A link is needed between the handle of a hand pump and its plunger. Distances are along the link from the centre of the handle's pin.
- Handle end: a fork with a 6 mm slot, a boss of 17 mm radius round the pin, and 20 mm of free depth behind the pin. The pin is 9.85 mm. The fork turns by about 70° on it.
- Plunger end: a boss with an M10 x 1.5 thread. Its top face is 194.5 mm away, and 16 mm of thread must enter. A 5 mm lock nut goes between.
- On the way it passes a slot 17 x 46 mm in the pump's cap, which is also fitted over the handle end.
- Pull 400 N, push 540 N.
- Wet and open to the weather.

Quantity: 4,000 a year.

Steel bar does this with no welding: one end is threaded, the other hammered flat and pierced. I use S235, zinc plated against the weather.

The eye sets the diameter. A 10 mm bar flattened to 4 mm spreads to 19.6 mm, which leaves 4.8 mm on each side of a 10 mm hole. The pull there is 400 / (9.6 x 4) = 10 MPa, so strength isn't the limit. The 4 mm flat has 1 mm on each side in the fork's slot, and it passes the cap's slot lengthwise.

The flat runs 20 mm below the hole, so the thicker bar starts 3 mm outside the fork's boss and doesn't jam as the fork turns. Above the hole it runs 12 mm, and its corners stay within the slot's 20 mm depth.

The whole rod is 222.5 mm long, which puts 16 mm of thread in the plunger.

CAD program (CadQuery, mm):

```python
"""Rod. It stands on its threaded end at z = 0; the centre of the hole for the handle's pin is at z = 210.5."""

from math import atan2, degrees, hypot, radians, sin
import cadquery as cq

BASE_H = 100
SPIGOT_H = 3
LEATHER, SQUEEZE = 4, 0.6
BODY_H = 237
RECESS_H = 5
PIVOT_H = 69.5
EYE_Y = 66
EYE_Z = 31
EYE_HOLE = 10
FLANGE_T = 5
TRIP_H = 6
CAGE_H = 46
CAGE_Z = LEATHER - SQUEEZE
ROD_D = 10
ROD_IN = 16
ROD_FLAT, ROD_END = 32, 12  # the hammered eye
DRAIN_GAP = 8
STROKE = 85
DOWN = 15
ARM, ARM_ANGLE = hypot(EYE_Y, EYE_Z), degrees(atan2(EYE_Z, EYE_Y))
EYE_LOW = ARM * sin(radians(ARM_ANGLE + DOWN)) - STROKE
SEAT_Z = BASE_H + SPIGOT_H
BODY_Z = SEAT_Z + LEATHER - SQUEEZE - RECESS_H
CAP_Z = BODY_Z + BODY_H
PIVOT_Z = CAP_Z + PIVOT_H
CUP_Z = round(SEAT_Z + LEATHER + DRAIN_GAP + TRIP_H + FLANGE_T + EYE_Z - EYE_LOW, 1)
ROD_Z = CUP_Z + CAGE_Z + CAGE_H - ROD_IN
ROD_L = PIVOT_Z + EYE_Z + ROD_END - ROD_Z

rod = (
    cq.Workplane("XY")
    .circle(ROD_D / 2)
    .extrude(ROD_L - ROD_FLAT - 1.2 * ROD_D)
    .faces(">Z")
    .workplane()
    .circle(ROD_D / 2)
    .workplane(offset=1.2 * ROD_D)
    .rect(0.4 * ROD_D, 1.96 * ROD_D)
    .loft()
)
flat = (
    cq.Workplane("XY", origin=(0, 0, ROD_L - ROD_FLAT))
    .rect(0.4 * ROD_D, 1.96 * ROD_D)
    .extrude(ROD_FLAT)
)
eye = (
    cq.Workplane("YZ", origin=(0, 0, ROD_L - ROD_END))
    .circle(EYE_HOLE / 2)
    .extrude(ROD_D, both=True)
)

result = rod.union(flat).cut(eye)
```
